- Links the recline handle of a high chair to the bar that locks the backrest.
- Datum: the lock bar's axis at mid-width.
- Lock bar: 8 mm steel, running across the chair. It is slid endwise through the link's eye, which is then crimped onto it.
- Handle: a 7.6 mm post, square to the backrest, 309 mm above the bar. The link's middle plane on it is 6 mm forward of the bar's axis. The handle leaves a 5.4 mm gap for the link, centred 6 mm to the right of the post.
- Motion: 9 mm up to release. A spring on the handle then drives the bar down through this part.
- Forces: up to 40 N of pull and 18 N of push.
- 40,000 a year.

The link has to push as well as pull, which rules out a cord. A straight 4 mm steel wire buckles only at about 270 N over 309 mm, far above the spring's 18 N.

Each end is bent into an open eye. The handle's eye has an 8 mm inside diameter, which gives the 7.6 mm post 0.4 mm of play. The same eye would give the 8 mm bar none, and the bar couldn't be relied on to slide in, so the bar's eye is bent to 8.4 mm inside; crimping then closes it on the bar. Bar and post lie at right angles, so the eyes are a quarter turn apart. Each eye turns through 220° and ends in a 6 mm tail, enough to hook round its partner without welding.

An eye's centre lies up to 6.2 mm to the side of the wire, so a 40 N pull also bends it: 40 × 6.2 / 6.3 mm³ = 39 MPa. Mild steel S235 has plenty in hand.

A wire-bending machine makes the part in one go, and zinc plating protects it.

CAD program (CadQuery, mm):

```python
"""Pull rod.

X points to the right, Y up the backrest and Z forward. The origin is on the straight wire's axis,
6 mm to the right and 6 mm forward of the datum on the lock bar.
"""

from math import cos, radians, sin
import cadquery as cq

BAR_R = 40
HANDLE_AT = 335
HANDLE_EYE = 14
WIRE_D, EYE_R, EYE_ANGLE, EYE_TAIL = 4, 6, 220, 6
BAR_EYE_R = EYE_R + 0.2  # 8.4 mm inside, so that the 8 mm bar slides in; crimping then closes it
PULL_LENGTH = HANDLE_AT + HANDLE_EYE - BAR_R


def eye_points(y, way, side, radius):
    """Start, middle and end of an eye's arc, then the tip of its tail."""
    points = [
        cq.Vector(0, y + way * radius * sin(radians(a)), 0) + side * (radius * (1 - cos(radians(a))))
        for a in (0, 90, EYE_ANGLE)
    ]
    along = cq.Vector(0, way * cos(radians(EYE_ANGLE)), 0) + side * sin(radians(EYE_ANGLE))
    return points + [points[-1] + along * EYE_TAIL]


start, start_mid, start_end, start_tip = eye_points(0, -1, cq.Vector(0, 0, -1), BAR_EYE_R)
far, far_mid, far_end, far_tip = eye_points(PULL_LENGTH, 1, cq.Vector(-1, 0, 0), EYE_R)

path = cq.Wire.assembleEdges([
    cq.Edge.makeLine(start_tip, start_end),
    cq.Edge.makeThreePointArc(start_end, start_mid, start),
    cq.Edge.makeLine(start, far),
    cq.Edge.makeThreePointArc(far, far_mid, far_end),
    cq.Edge.makeLine(far_end, far_tip),
])

rod = (
    cq.Workplane(cq.Plane(origin=start_tip, xDir=(1, 0, 0), normal=start_end - start_tip))
    .circle(WIRE_D / 2)
    .sweep(path)
)

result = rod
```
